Design the spindle that carries one wheel of a servo's gear train and drives the next. Heights are from the face that rests on the lower bearing's shim.

Neighbours:
- a ball bearing, 3 × 9 × 2.5 mm, from -3 to -0.5, under a 0.5 mm shim; it is pressed on and keeps the wheel from dropping
- a like bearing from 6.3 to 8.8, into which the spindle slides at assembly
- the driving wheel, 2 mm thick, from 0 to 2, put on from below before shim and bearing; it must not slip
- the driven wheel: 83 teeth, module 0.3, 20°, shift -0.4, from 2.4 to 5.9, on a centre distance of 14.4 mm

The spindle passes on 0.53 N·m at stall and turns at up to 2,630 rpm in grease. It needs some end play. 600 are made a year.

Two wheels of very different duty meet on a spindle only 3 mm thick at its ends. The centre distance gives 2 × 14.4 / 0.3 - 83 = 13 teeth, shifted +0.4 against undercut.

One hob pass cuts teeth along the whole 6.15 mm between the bearings, which leaves 0.15 mm of end play. Over the lowest 2 mm the teeth are topped from 4.74 to 4.2 mm and become the driving wheel's spline, so no key or separate seat is needed. The step is the wheel's shoulder. A relief there, 0.5 mm wide and 0.1 mm deep, lets the wheel's sharp socket seat fully.

At the 3.39 mm tooth root, 0.53 N·m gives 69 MPa of shear. The steel is 16MnCr5, case-hardened for the teeth. The journals are ground: 3.005 mm below for the pressed bearing, 2.995 mm above so that it slides in. Both end at least 0.2 mm inside their bearings.

CAD program (build123d, mm):

```python
"""First pinion. Origin: the lower shoulder."""

import math
from build123d import *

BASE_H = 12.7
BODY_H = 47.4
LEAD_IN = 0.3  # chamfer at the mouth of seats and on the ends of shafts
LEDGE_DEPTH = 12.1
DECK_DEPTH = 15
PLATE_T = 7.4
OUTPUT_BEARING, SECOND_BEARING, FIRST_BEARING = (12, 24, 6), (6, 19, 6), (3, 9, 2.5)  # 6901, 626, MR93
JOURNAL_FIT = 0.005  # lower journals are k5, pressed; upper ones g5, and slide in
OUTPUT_JOURNALS, SECOND_JOURNALS, FIRST_JOURNALS = ((bearing[0] + JOURNAL_FIT, bearing[0] - JOURNAL_FIT) for bearing in (OUTPUT_BEARING, SECOND_BEARING, FIRST_BEARING))
END_PLAY = 0.15  # of each shaft
STAGES = [(0.3, 16, 81, 2), (0.3, 13, 83, 3.5), (0.6, 12, 36, 7), (0.8, 13, 32, 10.3)]
PRESSURE_ANGLE, SHIFT = 20, 0.4  # pinions are shifted out and wheels in
THINNING = 0.02  # each tooth is so much thinner, for backlash
PINIONS = [(m, z, SHIFT) for m, z, _, _ in STAGES]
FACES = [stage[3] for stage in STAGES]
FIRST_STUB = (3.6, 4.2, 2)
SHIM_T = 0.5
JOURNAL_SHORT = 0.2  # journals end inside their bearings
UNDERCUT_W, UNDERCUT_DEPTH = 0.5, 0.1  # relief at each shoulder that is ground or seats a splined wheel
CUP_H = 3.5
Z_JOINT = BASE_H + BODY_H
Z_PLATE = Z_JOINT - LEDGE_DEPTH
Z_PLATE_TOP = Z_PLATE + PLATE_T
Z_DECK = Z_JOINT - DECK_DEPTH
Z_FIRST = Z_DECK + SHIM_T  # this pinion's lower shoulder
Z_CUP = Z_PLATE_TOP - CUP_H
FIRST_SPAN = Z_CUP - Z_FIRST - END_PLAY


def tip_d(gear):
    module, teeth, shift = gear
    return module * (teeth + 2 + 2 * shift)


def half_tooth(gear, radius, wider=0):
    """Half the angle of a tooth at that radius, in degrees."""
    module, teeth, shift = gear
    alpha = math.radians(PRESSURE_ANGLE)
    thickness = module * (math.pi / 2 + 2 * shift * math.tan(alpha)) - THINNING + wider
    roll = math.acos(min(1, module * teeth / 2 * math.cos(alpha) / radius))
    return math.degrees(thickness / (module * teeth) + math.tan(alpha) - alpha - math.tan(roll) + roll)


def polar(radius, angle):
    return radius * math.cos(math.radians(angle)), radius * math.sin(math.radians(angle))


def gear_outline(gear, turn=0):
    """The first tooth points along +x; turn moves it on by that share of a pitch."""
    module, teeth, shift = gear
    pitch, tip = 360 / teeth, tip_d(gear) / 2
    root = tip - 2.25 * module
    foot = max(module * teeth / 2 * math.cos(math.radians(PRESSURE_ANGLE)), root + 0.35 * module)
    radii = [foot + (tip - foot) * k / 4 for k in range(5)]
    with BuildLine() as tooth:
        rising = Spline([polar(r, -half_tooth(gear, r)) for r in radii])
        falling = Spline([polar(r, half_tooth(gear, r)) for r in reversed(radii)])
        ThreePointArc(rising @ 1, (tip, 0), falling @ 0)
        ThreePointArc(falling @ 1, polar(root, pitch / 2), polar(foot, pitch - half_tooth(gear, foot)))
    with BuildSketch() as outline:
        with BuildLine():
            add([edge.rotate(Axis.Z, (k + turn) * pitch) for k in range(teeth) for edge in tooth.edges()])
        make_face()
    return outline.sketch


def journal(d, shoulder, end):
    """Half section (radius, z) of a ground journal, from its undercut to its chamfered end."""
    way, r = math.copysign(1, end - shoulder), d / 2
    return [(r - UNDERCUT_DEPTH, shoulder), (r - UNDERCUT_DEPTH, shoulder + way * UNDERCUT_W), (r, shoulder + way * UNDERCUT_W),
            (r, end - way * LEAD_IN), (r - LEAD_IN, end)]


def wheel_shoulder(stub, shoulder, way):
    """Half section (radius, z) of the relief between a shoulder and the spline that runs that way from it."""
    return [(stub - UNDERCUT_DEPTH, shoulder), (stub - UNDERCUT_DEPTH, shoulder + way * UNDERCUT_W), (stub, shoulder + way * UNDERCUT_W)]


def half_section(points):
    with BuildSketch(Plane.XZ) as section:
        Polygon(*points, align=None)
    return section.sketch


def first_pinion_section():
    stub, tip = FIRST_STUB[1] / 2, tip_d(PINIONS[1]) / 2
    bottom, top = JOURNAL_SHORT - FIRST_BEARING[2] - SHIM_T, FIRST_SPAN + FIRST_BEARING[2] - JOURNAL_SHORT
    return [(0, bottom), *reversed(journal(FIRST_JOURNALS[0], 0, bottom)), (stub, 0), *reversed(wheel_shoulder(stub, FACES[0], -1)),
            (tip, FACES[0]), (tip, FIRST_SPAN), *journal(FIRST_JOURNALS[1], FIRST_SPAN, top), (0, top)]


def tooth_gaps(gear, z, turn=0):
    """What the hob takes away, as a sketch at height z."""
    with BuildSketch(Plane.XY.offset(z)) as gaps:
        Circle(tip_d(gear) / 2 + 1)
        add(gear_outline(gear, turn), mode=Mode.SUBTRACT)
    return gaps.sketch


with BuildPart() as pinion:
    revolve(half_section(first_pinion_section()), Axis.Z)
    extrude(tooth_gaps(PINIONS[1], 0), FIRST_SPAN, mode=Mode.SUBTRACT)

result = pinion.part
```
